The rigid inside of a load roller; a plastic tread is bonded round it.

- Sixteen per product, 3,200 a year.
- Datum: the roller's axis and one end face.
- Outside: takes a tread of 90 mm finished diameter and 7 mm thickness, over the full 90 mm width.
- Inside: two sealed 6205 ball bearings (25 x 52 x 15 mm) on a fixed axle. The outer rings turn with the roller.
- The roller runs between plates 94 mm apart. Each bearing's outer face must lie 3 mm inside the roller's end, to leave room for a spacer.
- Load: 6.1 kN radial, at up to 7 m/min. When the vehicle turns, the floor drags the roller sideways with up to 3.7 kN.
- Dust and coolant; the tread's bond must not rust away.

The tread fixes the outside at 76 mm and the width at 90 mm. With 3,200 a year, thick tube is the right stock, as boring solid bar would waste about 40% of it.

Each end has a bearing seat 18 mm deep: 15 mm for the bearing and 3 mm so that it lies inside the end. The outer ring turns under the load and would creep in a loose seat, so the bore is 51.98 mm for a 52 mm ring. A 0.5 mm chamfer leads it in. Between the seats the bore is 45 mm, which leaves a 3.5 mm shoulder to press each ring against.

Each bearing carries 3.07 kN rolling straight and about 5.5 kN when dragged sideways, against a static rating of about 7.8 kN. The wall over it is 12 mm, stiff enough to keep the ring round.

The core is turned in S355. The second seat is cut in soft jaws, so it runs true to the first. Phosphating protects the steel and gives the tread's primer a base.

The part in build123d (millimetres):

```python
"""Follower core."""

from build123d import *

UP = (Align.CENTER, Align.CENTER, Align.MIN)
LEAD_IN = 0.5
N7 = 0.02
ROLLER_W = 90
WHEEL_CORE_D = 76
WHEEL_BORE = 45
WHEEL_RECESS = 3
AXLE_BEARING = (25, 52, 15)
WHEEL_SEAT_D = AXLE_BEARING[1] - N7  # under the turning outer ring


def sleeve(outside, bore, length, edge=0):
    with BuildPart() as body:
        Cylinder(outside / 2, length, align=UP)
        Cylinder(bore / 2, length, align=UP, mode=Mode.SUBTRACT)
        if edge:
            chamfer(body.edges().filter_by(GeomType.CIRCLE), edge)
    return body.part


def rims(body, d):
    """The circular edges of one diameter, from the bottom up."""
    return body.edges().filter_by(GeomType.CIRCLE).filter_by(lambda edge: abs(edge.radius - d / 2) < 0.001).sort_by(Axis.Z)


WHEEL_SEAT = WHEEL_RECESS + AXLE_BEARING[2]

with BuildPart() as core:
    add(sleeve(WHEEL_CORE_D, WHEEL_BORE, ROLLER_W))
    with Locations((0, 0, 0), (0, 0, ROLLER_W - WHEEL_SEAT)):
        Cylinder(WHEEL_SEAT_D / 2, WHEEL_SEAT, align=UP, mode=Mode.SUBTRACT)
    chamfer(rims(core, WHEEL_SEAT_D)[::3], LEAD_IN)

result = core.part
```
